Job: keep the grease of a strain wave reducer out of the motor beside it, in a robot's elbow joint.

Take the housing's reducer seat as z = 0, with the motor towards +z. The housing offers a recess 63 mm across and 2.5 mm deep, with a 60 mm bore behind it. The reducer's outer ring is screwed down on the seat and covers the recess. Inside a diameter of 60.6 the reducer's thin brim flexes as it runs, and needs 0.3 mm of air. Nothing may lift the ring off its seat.

A shaft of 22 mm passes through at about 3000 rpm, with a standard 22 x 35 x 7 lip seal. The motor's windings begin at z = 14. Make 600 a year.

Everything about this divider is round and concentric, so it is turned from 6061 bar.

The rim is 62.96 mm across and drops into the 63 mm recess, where flange sealant closes the joint. Its face lies 0.1 mm below the seat, so the reducer's ring bears on the housing and not on the plate. Inside 60.6 mm the face steps back to 0.3 mm for the flexing brim. The web that remains is 2.2 mm thick.

The lip seal needs 7 mm of depth, more than the web has. A hub of 41 mm therefore rises towards the motor and ends at z = 8.5, which leaves 5.5 mm to the windings. The seal is pressed in from the reducer side against a lip 1.2 mm thick. The lip's 26 mm opening clears the shaft by 2 mm all round.

The part in OpenSCAD (millimetres):

```openscad
// Elbow seal plate.

$fn = 96;

SEAL_BORE = 22;  // lip seal between reducer and motor, DIN 3760
SEAL_D = 35;
SEAL_W = 7;
SEAL_WEB = 2.5;
SEAL_LEDGE = 1.5;
SEAL_SUNK = 0.1;  // the seal plate's rim lies below the reducer's seat, and its face clears the flexing brim
SEAL_RELIEF = 0.3;

gear_r = 40;
stator_r = 30;
spline_r = gear_r - 10;

// A closed outline of [r, z] or [r, z, chamfer], with its corners broken.
function chamfered(points) =
    let (n = len(points))
    [for (k = [0 : n - 1])
        let (p = points[k], a = [p[0], p[1]])
        each len(p) == 2 ? [p] :
            [for (q = [points[(k + n - 1) % n], points[(k + 1) % n]])
                let (d = [q[0], q[1]] - a)
                a + d * p[2] / norm(d)]];

module turned(points) {
    rotate_extrude()
        polygon(chamfered(points));
}

// It shuts the reducer's grease in. Its rim is bonded into the housing with flange sealant, behind the reducer's ring.
module seal_plate() {
    rim = stator_r + SEAL_LEDGE - 0.02;
    brim = spline_r + 0.3;
    hub = SEAL_D / 2 + 3;
    floor_z = SEAL_W + 0.3;
    turned([
        [SEAL_D / 2, SEAL_RELIEF, 0.5],
        [brim, SEAL_RELIEF],
        [brim, SEAL_SUNK],
        [rim, SEAL_SUNK, 0.3],
        [rim, SEAL_WEB, 0.3],
        [hub, SEAL_WEB],
        [hub, floor_z + 1.2, 0.3],
        [SEAL_BORE / 2 + 2, floor_z + 1.2, 0.3],
        [SEAL_BORE / 2 + 2, floor_z],
        [SEAL_D / 2, floor_z]
    ]);
}

seal_plate();
```
